- Joins two bending sections of a hanging, air-driven arm and feeds the lower one. Four a year; its weight swings.
- Datum: arm axis, mid-plane z = 0.
- Upper muscles end at z = +12 on a 32 mm circle, at 60, 180 and 300°: 6.9 mm pilots 3 mm long, pulled down by M4 × 16 cap screws from below. 390 N each.
- Lower muscles start at z = -12 on the same circle, at 0, 120 and 240°: M5 shanks 11.5 mm long, 5 × 1 O-rings. 350 N each, air at 275 kPa.
- On the axis, from both faces: M10 × 1 shanks 10 mm long under 14 mm hexagon collars, 10 × 1 O-rings. Through them the arm's spine pushes against the muscles' pull, with 1170 N from above and 1050 N from below. Vacuum passes between them.
- Hoses arrive from above on a 58 mm circle. Those at 0, 120 and 240° feed the lower muscles by M3 elbows, hose centre 3 mm outside the seat. Those at 20, 140 and 260° continue below, on M3 barbs.
- Foam sleeves of 47 or 48 mm bore grip both ends.

Weight and fourteen threads decide the material. Acetal is light and takes the threads directly: 350 N on 10 mm of M5 is 350 / (π × 4.5 × 10 / 2) = 5 MPa in shear. At four a year it is milled from a block, from both sides, then set on edge and indexed to drill and tap the three cross holes.

The rim is 64 mm across and 14 mm high, which leaves 1.5 mm of wall outside the M3 threads on the hose circle. Spigots of 48.5 mm stretch the sleeves slightly.

Three notches bring the elbow seats in to 26 mm from the axis, so the hoses stay on their circle. From each notch a cross hole at z = +2.5 runs into the muscle port. The M5 shank ends at z = -0.5, so it can't cover the hole.

The M10 holes are drilled 13.5 mm deep from each face of a 24 mm hub, so they meet and pass the vacuum. Recesses 0.8 mm deep squeeze the 1 mm O-rings by a fifth. Outside its recess each hexagon collar bears on 0.866 × 14² - π × 12.4² / 4 = 49 mm²: 1170 / 49 = 24 MPa even with no help from the thread, and acetal yields at about 65 MPa. Curved slots outside the screw holes save weight.

CAD program (CadQuery, mm):

```python
"""Junction hub. Joins two sections, feeds the three muscles under it and passes three hoses and the vacuum on."""

import math
import cadquery as cq

HUB_D, RIM_Z = 64, 7  # the rim reaches RIM_Z each side of the middle
BOSS_D, BOSS_Z = 48.5, 12  # spigots for the sleeves
EDGE = 0.5
MUSCLE_R = 16
PORTS, SEATS = (0, 120, 240), (60, 180, 300)  # muscles that hang from a hub, and that end on it
HOSE_R, PASS_TURN = 29, 20  # the hoses' circle; a hose that passes lies this far round from one that ends
NOTCH_R, NOTCH_W, NOTCH_CORNER = 26, 11, 2.5  # room for the feed elbows
SLOT_R, SLOT_W, SLOT_FROM, SLOT_ARC = 27.5, 6, 38, 58  # lightening slots
PORT_D, PORT_THREAD, PORT_DEPTH = 5, 13, 16  # M5
SPINE_PORT_D, SPINE_THREAD, SPINE_DEPTH = 10, 11.5, 13.5  # M10 x 1
SEAL_ROOM, SEAL_DEPTH = 2.4, 0.8  # a recess this much wider than its port squeezes an O-ring of 1 mm cord by 20%
BARB_PORT_D = 3
SHORT_THREAD = 6
FEED_Z, FEED_DEPTH = 2.5, 11  # the cross hole passes over the inlet fitting's tip
PILOT_BORE = 7
PILOT_H = 3
HEAD_BORE, HEAD_SEAT_Z = 8, 2  # for the end plugs' screws
TAP_DRILL = {3: 2.5, 4: 3.3, 5: 4.2, 8: 6.8, 10: 9}
CLEAR = {4: 4.5, 6: 6.6}


def polar(r, azimuth):
    return r * math.cos(math.radians(azimuth)), r * math.sin(math.radians(azimuth))


def outward(azimuth, r):
    """A place on a cylinder: z points out, x down."""
    return cq.Location((0, 0, 0), (0, 0, 1), azimuth) * cq.Location((r, 0, 0), (0, 1, 0), 90)


def drill(part, places, *sizes, tip=False):
    """The part with a hole down each place's z, of sizes (diameter, depth) from the widest on; with tip, the last ends in the drill's point."""
    outline, top = [(0, 0)], 0
    for d, depth in sizes:
        outline += [(d / 2, -top), (d / 2, -depth)]
        top = depth
    outline.append((0, -top - 0.3 * d * tip))
    hole = turned(outline).val()
    return part.cut(cq.Compound.makeCompound([hole.moved(place) for place in places]))


def above(r, azimuth, z):
    return cq.Location((*polar(r, azimuth), z))


def below(r, azimuth, z):
    return cq.Location((*polar(r, azimuth), -z), (1, 0, 0), 180)


def feed(azimuth):
    return cq.Location((0, 0, FEED_Z)) * outward(azimuth, NOTCH_R)


def hub_side(rim_d=HUB_D, boss_d=BOSS_D, boss_z=BOSS_Z):
    """Half of a hub's outline, from its rim to the axis at one face."""
    rim = [(rim_d / 2, RIM_Z - EDGE), (rim_d / 2 - EDGE, RIM_Z)]
    return rim + [(boss_d / 2, RIM_Z), (boss_d / 2, boss_z - EDGE), (boss_d / 2 - EDGE, boss_z), (0, boss_z)]


def turned(outline):
    """The outline of radii and heights, revolved about z."""
    return cq.Workplane("XZ").polyline(outline).close().revolve(360, (0, 0, 0), (0, 1, 0))


def seal_recess(d):
    return d + SEAL_ROOM, SEAL_DEPTH


SPINE_PORT = seal_recess(SPINE_PORT_D), (SPINE_PORT_D, SPINE_THREAD), (TAP_DRILL[SPINE_PORT_D], SPINE_DEPTH)


def muscle_ports(part):
    """M5 for the inlet fittings, each with the recess for its O-ring."""
    places = [below(MUSCLE_R, a, BOSS_Z) for a in PORTS]
    return drill(part, places, seal_recess(PORT_D), (PORT_D, PORT_THREAD), (TAP_DRILL[PORT_D], PORT_DEPTH), tip=True)


def plug_seats(part):
    """Pilot bores for the end plugs, which are screwed from below; and slots outside them for lightness."""
    part = drill(part, [above(MUSCLE_R, a, BOSS_Z) for a in SEATS], (PILOT_BORE, PILOT_H + EDGE), (CLEAR[4], 2 * BOSS_Z))
    part = drill(part, [below(MUSCLE_R, a, BOSS_Z) for a in SEATS], (HEAD_BORE, BOSS_Z + HEAD_SEAT_Z))
    inner, outer = SLOT_R - SLOT_W / 2, SLOT_R + SLOT_W / 2
    slots = cq.Workplane("XY")
    for azimuth in PORTS:
        start = azimuth + SLOT_FROM
        middle, end = start + SLOT_ARC / 2, start + SLOT_ARC
        slots = (
            slots.moveTo(*polar(inner, start))
            .threePointArc(polar(inner, middle), polar(inner, end))
            .tangentArcPoint(polar(outer, end), relative=False)
            .threePointArc(polar(outer, middle), polar(outer, start))
            .tangentArcPoint(polar(inner, start), relative=False)
            .close()
        )
    return part.cut(slots.extrude(BOSS_Z, both=True))


hub = turned(hub_side()[::-1] + [(r, -z) for r, z in hub_side()])
notch = (
    cq.Workplane("XY")
    .box(NOTCH_W, NOTCH_W, 2 * BOSS_Z)
    .edges("|Z")
    .fillet(NOTCH_CORNER)
    .translate((NOTCH_R + NOTCH_W / 2, 0, 0))
)
for a in PORTS:
    hub = hub.cut(notch.rotate((0, 0, 0), (0, 0, 1), a))
hub = muscle_ports(hub)
hub = plug_seats(hub)
hub = drill(hub, [feed(a) for a in PORTS], (BARB_PORT_D, SHORT_THREAD), (TAP_DRILL[BARB_PORT_D], FEED_DEPTH), tip=True)
for side in (above, below):
    hoses = [side(HOSE_R, a + PASS_TURN, RIM_Z) for a in PORTS]
    hub = drill(hub, hoses, (BARB_PORT_D, SHORT_THREAD), (TAP_DRILL[BARB_PORT_D], RIM_Z))
    hub = drill(hub, [side(0, 0, BOSS_Z)], *SPINE_PORT)

result = hub
```
